Under the coffee, syrup and ice outlets of a drinks machine, a trough must catch spills and lead them away. At worst a full 360 ml cup is dropped.

It is welded under a 1.5 mm stainless shelf, below an opening of 232 × 86 mm. Take the opening's centre as datum, x along the 232. A lift-out grid of 230 × 84, 30 mm high, stands on the trough's floor and must end flush with the shelf's top. A frame rail's face runs along x, 48 mm behind the datum. Flat plates 1.5 mm thick, made to your section, are welded across the trough's two ends, which face along y.

The drain is an M12 fitting at the datum; its flange, 18 mm across and 1 mm thick, lies on the trough's floor. Coffee, milk, syrup and cleaner stand in it. We need 120 a year.

Milk, syrup and cleaner call for 304 stainless, which also welds to the shelf. The trough is one 1.5 mm blank, laser cut and folded twice into a U. Separate end plates avoid folded corners, where syrup would collect.

The outside is 240 × 90 mm and 30 mm high. Inside it is 237 mm wide, so the 230 mm grid drops in with 3.5 mm at each side, and the shelf's edge overhangs the walls and sends drips inward. With its end plates it reaches 46.5 mm behind the datum, 1.5 mm short of the rail.

The height follows from the grid: 1.5 mm of floor plus 30 mm of grid equals 30 mm of trough plus 1.5 mm of shelf, so the grid ends flush. The trough holds 237 × 90 × 28.5 mm, about 0.6 L, more than the dropped cup even if the drain is slow.

A 12.5 mm hole in the middle takes the fitting. The floor has no fall and the fitting's flange stands 1 mm above it, so up to 237 × 90 × 1 mm, about 21 ml, stays behind and has to be wiped out. A smaller spill may not drain at all, so the trough as drawn misses the need to lead spills away. The floor must be pressed down 1.5 mm round the hole, flat over 22 mm, so that the flange's top lies 0.5 mm below the floor around it; then little more than a film is left to wipe.

CAD program (build123d, mm):

```python
"""Drip tray. The origin is plumb below the opening's centre, on the underside of the trough's floor; the shelf lies on z = 30."""

import math
from build123d import *

SHEET = 1.5
DRIP_TRAY = (240, 90, 30)


def fillet_path(points, closed):
    """Lines and tangent arcs through points whose third number is a corner radius."""
    at, runs = [Vector(*p[:2]) for p in points], []
    for k, p in enumerate(at):
        if len(points[k]) < 3:
            runs.append([p])
            continue
        a, b, r = (at[k - 1] - p).normalized(), (at[(k + 1) % len(at)] - p).normalized(), points[k][2]
        half = math.radians(a.get_angle(b)) / 2
        runs.append([p + a * (r / math.tan(half)), p + (a + b).normalized() * (r / math.sin(half) - r), p + b * (r / math.tan(half))])
    edges = [Edge.make_three_point_arc(*run) for run in runs if len(run) > 1]
    return edges + [Edge.make_line(a[-1], b[0]) for a, b in zip(runs, runs[1:] + runs[:closed]) if (a[-1] - b[0]).length > 1e-6]


def outline(points):
    face = Face(Wire(fillet_path(points, True)))
    return face if face.normal_at().Z > 0 else -face


def strip(path, t):
    """The section of a bent sheet that lies to the left of the path. A third number is a bend's inside radius, else one thickness."""
    at = [Vector(*p[:2]) for p in path]
    ways = [(b - a).normalized() for a, b in zip(at, at[1:])]
    near, far = [], []
    for p, given, a, b in zip(at, path, ways[:1] + ways, ways + ways[-1:]):
        q, turn = p + Vector(-(a + b).Y, (a + b).X) * (t / (1 + a.dot(b))), a.cross(b).Z
        r = given[2] if len(given) > 2 else t
        near.append((p.X, p.Y, r + t * (turn > 0))[:2 + (abs(turn) > 1e-9)])
        far.append((q.X, q.Y, r + t * (turn < 0))[:2 + (abs(turn) > 1e-9)])
    return outline(near + far[::-1])


def circles(points, d, mode=Mode.ADD):
    with Locations(*points):
        Circle(d / 2, mode=mode)


def make_tray(w, deep, high, drain, screws=()):
    """A trough of those outside sizes; its two ends are welded on all round."""
    with BuildPart() as tray:
        extrude(Plane.XZ * strip([(-w / 2, high), (-w / 2, 0), (w / 2, 0), (w / 2, high)], SHEET), amount=deep / 2, both=True)
        with Locations(drain):
            Hole(6.25)
        if screws:
            with BuildSketch(Plane.YZ):
                circles(screws, 5)
            extrude(amount=w, both=True, mode=Mode.SUBTRACT)
    return tray.part


result = make_tray(*DRIP_TRAY, (0, 0))
```
